The thicker of a bore gage's two measuring plungers slides in a 5.3 mm sleeve bore and carries the thinner one, 3.87 mm across, inside it. From a fixed 1.5 mm key pin on the sleeve's cross axis, its tip must stand at 9.6 mm when open, stopped by the pin, and at 6.25 mm when shut, stopped by a sleeve face at -5.15 mm; the pin reaches to 1.2 mm from the plunger axis, the thin plunger's end comes to +5.15 mm when shut, and a spring guide with a head 1.35 mm across and 0.3 mm thick seats at 8.9 mm when open, under 1.1 to 2.1 N. The tip touches bores from 12.7 mm, with walls to 45 HRC; the piece takes 70 N by hand, 460 N sideways from the thin plunger, and 5 mJ blows on the pin; 3,000 a year.

Hard walls and close sliding fits call for tool steel O1, turned and slotted, hardened to 58 HRC, then ground. The outside is 5.27 mm and the bore 3.9 mm, so each fit has 0.03 mm of play.

Tip and stop positions set the length: 6.25 + 5.15 = 11.4 mm. The bore is 10.5 mm deep, which leaves 0.2 mm beyond the thin plunger when shut, and ends in a run-out for the wheel. A 1.5 mm pocket in its floor centres the guide's head.

The slot is 1.6 mm wide and 5.05 mm long. Travel and pin need 4.85 mm; the other 0.2 mm lets the sleeve stop the plunger first. The slot is closed, so its inner end holds the plunger in. That leaves a bridge of 1.05 x 0.69 mm, the piece's weak point in a snap. The tip's 6 mm radius is below the smallest bore's 6.35 mm, so it touches at its centre.

CAD program (CadQuery, mm):

```python
"""Outer plunger."""

from math import sqrt
import cadquery as cq

SPAN_OPEN = 19.2
SPAN_SHUT = 12.5  # tips pressed right in, to enter the smallest bore
TRAVEL = (SPAN_OPEN - SPAN_SHUT) / 2  # of each plunger
EDGE = 0.1
PLAY = 0.03  # comes off the diameter of each plunger
RUN_OUT_W, RUN_OUT = 2, 0.1  # undercut for hone or wheel at the blind end of a bore: width, oversize
OUTER_D, INNER_D = 5.3, 3.9
TIP_R = 6  # less than the radius of the smallest bore
PLUNGER_L, OUTER_DEPTH = 11.4, 10.5
POCKET_D, POCKET_DEPTH = 1.5, 10.7  # seats the spring in one plunger and its guide in the other
GROOVE_FLOOR = 1.2  # from the plungers' axis to the pin's end; the slot is cut from here outwards
NOSE_D = 1.5
TRACK_W, TRACK_START = 1.6, PLUNGER_L - (SPAN_OPEN + NOSE_D) / 2  # the slot for the pin
GROOVE_L = TRAVEL + NOSE_D
SLOT_L = GROOVE_L + 0.2  # the sleeve's stop face is met first


def plunger(d, track_l):
    """Open at z = 0 and domed at the tip, with a spring pocket and a closed track for the pin's nose."""
    r = (d - PLAY) / 2
    rim = PLUNGER_L - TIP_R + sqrt(TIP_R**2 - r**2)
    mid = PLUNGER_L - TIP_R + sqrt(TIP_R**2 - (r / 2) ** 2)
    body = (
        cq.Workplane("YZ")
        .moveTo(0, 0)
        .lineTo(r, 0)
        .lineTo(r, rim)
        .threePointArc((r / 2, mid), (0, PLUNGER_L))
        .close()
        .revolve(360, (0, 0, 0), (0, 1, 0))
        .faces("<Z")
        .edges()
        .chamfer(EDGE)
    )
    pocket = cq.Workplane("XY").circle(POCKET_D / 2).extrude(POCKET_DEPTH)
    track = (
        cq.Workplane("YZ", origin=(GROOVE_FLOOR, 0, TRACK_START + track_l / 2))
        .slot2D(track_l, TRACK_W, 90)
        .extrude(r)
    )
    return body.cut(pocket).cut(track)


bore = cq.Workplane("XY").circle(INNER_D / 2).extrude(OUTER_DEPTH)
run_out = (
    cq.Workplane("XY", origin=(0, 0, OUTER_DEPTH - RUN_OUT_W))
    .circle((INNER_D + RUN_OUT) / 2)
    .extrude(RUN_OUT_W)
)

outer = plunger(OUTER_D, SLOT_L).cut(bore).cut(run_out)  # the bore opens the track into a slot

result = outer
```
